Design the support on which a 9.5 kg battery, 186 mm wide, 230 long and 147 high, is raised into the underside of a mobile robot and held there. With the origin below the battery's centre, the chassis offers four folded tabs whose undersides lie 39 mm above the floor, each with an M5 nut, at 114 mm to either side and 45 mm fore and aft; the folds scatter by about half a millimetre. A light splash cover hangs from the support by two M4 screws at 116 mm to the left and 70 mm fore and aft, the support itself may come no lower than 35 mm above the floor, shocks can triple the load, floors are sometimes wet, and staff handle the part with bare hands at each battery change. 40 are made a year.

Only 4 mm of height is free under the tabs, so a folded tray with rims is out. A flat plate of 3 mm S235, laser-cut, lies against the tabs and leaves 1 mm.

The plate is 206 by 230 mm under the battery, with ears out to 123 mm that reach the screws. At three times its weight the battery puts 70 N on each screw. With 32 mm of lever and 40 mm of width working, that is 70 × 32 / 60 = 37 MPa, well under the steel's 235.

A window of 140 by 180 mm saves weight and still leaves the battery a rim of 23 mm at the sides and 25 mm at the ends. The four screw holes are 6.5 mm for M5, so they take up the tabs' scatter. Two M4 threads for the splash cover are cut straight into the sheet, about four turns each.

Hands touch every edge, so the plate is tumbled before powder coating. The threads are masked.

The model, in FreeCAD:

```python
"""Battery tray. A flat plate under the chassis' tabs, so nothing nests. With the robot on blocks, the splash guard off and the plug pulled, four screws let the battery down."""

import FreeCAD as App
import Part
from FreeCAD import Vector

SHEET = 3
WALL_X = 103
FLOOR_Z = 36
BATTERY = (186, 230, 147)
TRAY_X = 123
TRAY_EAR_Y = 76
TRAY_TABS = (25, 65)
TRAY_SCREWS = [(s * 114, way * sum(TRAY_TABS) / 2) for s in (1, -1) for way in (1, -1)]
SPLASH_SCREWS = [(116, y) for y in (-70, 70)]


def prism(corners, a, b):
    """Extrudes a polygon along z from a to b; each corner is rounded by its third number."""
    points = [Vector(x, y, a) for x, y, r in corners]
    solid = Part.Face(Part.makePolygon(points + points[:1])).extrude(Vector(0, 0, b - a))
    for x, y, r in corners:
        middle = Vector(x, y, (a + b) / 2)
        solid = solid.makeFillet(r, [e for e in solid.Edges if e.CenterOfMass.distanceToPoint(middle) < 0.001])
    return solid


def rods(d, a, b, spots):
    return [Part.makeCylinder(d / 2, b - a, Vector(x, y, a)) for x, y in spots]


end = [(TRAY_X, TRAY_EAR_Y, 4), (WALL_X, TRAY_EAR_Y, 1), (WALL_X, BATTERY[1] / 2, 6)]
side = [(x, -y, r) for x, y, r in end[::-1]] + end
tray = prism(side + [(-x, -y, r) for x, y, r in side], FLOOR_Z, FLOOR_Z + SHEET)
tray = tray.cut(prism([(-70, -90, 15), (70, -90, 15), (70, 90, 15), (-70, 90, 15)], FLOOR_Z, FLOOR_Z + SHEET))
tray = tray.cut(rods(6.5, FLOOR_Z, FLOOR_Z + SHEET, TRAY_SCREWS))  # wide, for the folds' scatter
tray = tray.cut(rods(4, FLOOR_Z, FLOOR_Z + SHEET, SPLASH_SCREWS))  # tapped M4

result = tray
Part.show(result)
```
